A drive's status light sits on a circuit board behind the drive, but must show at the front of its carrier. This part leads the light there.

Datum: the carrier's middle; depths are rearward from the front of the tray's front wall.
- The light is at depth 110, 36.3 mm below the middle and 0.5 mm left of it.
- It must leave forward through a 4.6 mm hole in the tray's front wall, 9.4 mm below the middle.
- A lens 8.8 mm across, level with that hole, shows the light at the front. Its back is 15.8 mm ahead of the tray's front wall.
- The tray's lower wall has its outer face 35.8 mm below the middle. A fixed steel face lies 37.7 mm below, and the carrier slides along it.
- A runner on the tray begins 1.3 mm right of the middle.
- Two screw heads, 5.5 mm across and 1 mm high, stand on the lower wall's outer face, 4.5 mm left of the middle, at depths 15.9 and 92.5.
- The lower wall has an opening 2.2 mm square at depth 4.4, 0.5 mm left of the middle.
- The drive begins at depth 6; the front wall is 0.8 mm thick.
- The part travels with the carrier.
- 40,000 a year.

The drive fills the tray, so the only way forward is underneath, in the 1.9 mm between tray and steel. I run a clear polycarbonate bar there, 1.6 mm wide and 1.5 mm high, glued to the tray in short spots about 20 mm apart, since light leaks out wherever glue wets the bar. It keeps about 0.35 mm from the steel, 1 mm from the runner and 0.45 mm from the screw heads. Its rear end stops 2 mm short of the light and is thinned to 1 mm.

At the front the bar turns up through the tray's opening and climbs between front wall and drive, 0.8 mm clear of the drive. A 45° face at the corner turns the light by total reflection, since polycarbonate reflects everything beyond about 39°.

A second slanted face at the top sends it forward behind the hole. That face is 45° too, with its lower edge 9.8 mm below the carrier's middle, and sends the beam straight forward to the lens. With that edge only 0.4 mm lower, the face would be steeper and the middle of the beam would leave upward, at about 26° once it is in air. Over the 19.4 mm from bar to lens it would climb 9.6 mm, but the lens reaches only 4.4 mm above its own middle, so the middle of the beam would miss it. Brightness at the front is still to be tested.

All of it lies in one plane, so it is moulded flat, with the gate half way along.

CAD program (FreeCAD, mm):

```python
"""Carrier light pipe.

x (to the right) and z (up) are from the carrier's middle. y runs rearward,
and the front of the tray's front wall is at y = 18.
"""

import FreeCAD as App
import Part
from FreeCAD import Vector

THIN = 0.8
DRIVE_W = 69.85
RING_Z = -9.4
PIPE_X, PIPE_W, PIPE_Y = -0.5, 1.6, (21.6, 126)

RAIL = DRIVE_W / 2 + 0.12 + THIN

(y, end), w, z = PIPE_Y, PIPE_W, -RAIL
x = PIPE_X - w / 2
points = [
    Vector(x, end, z),
    Vector(x, y + w, z),
    Vector(x, y + w, RING_Z - w / 2 + 0.4),  # from here a 45 degree face sends the light forward
    Vector(x, y + 0.4, RING_Z + w / 2),
    Vector(x, y, RING_Z + w / 2),
    Vector(x, y, z - 0.3),
    Vector(x, y + w - 0.4, z - 1.5),
    Vector(x, end - 6, z - 1.5),
    Vector(x, end, z - 1),
]
pipe = Part.Face(Part.makePolygon(points + points[:1])).extrude(Vector(w, 0, 0))

result = pipe
Part.show(result)
```
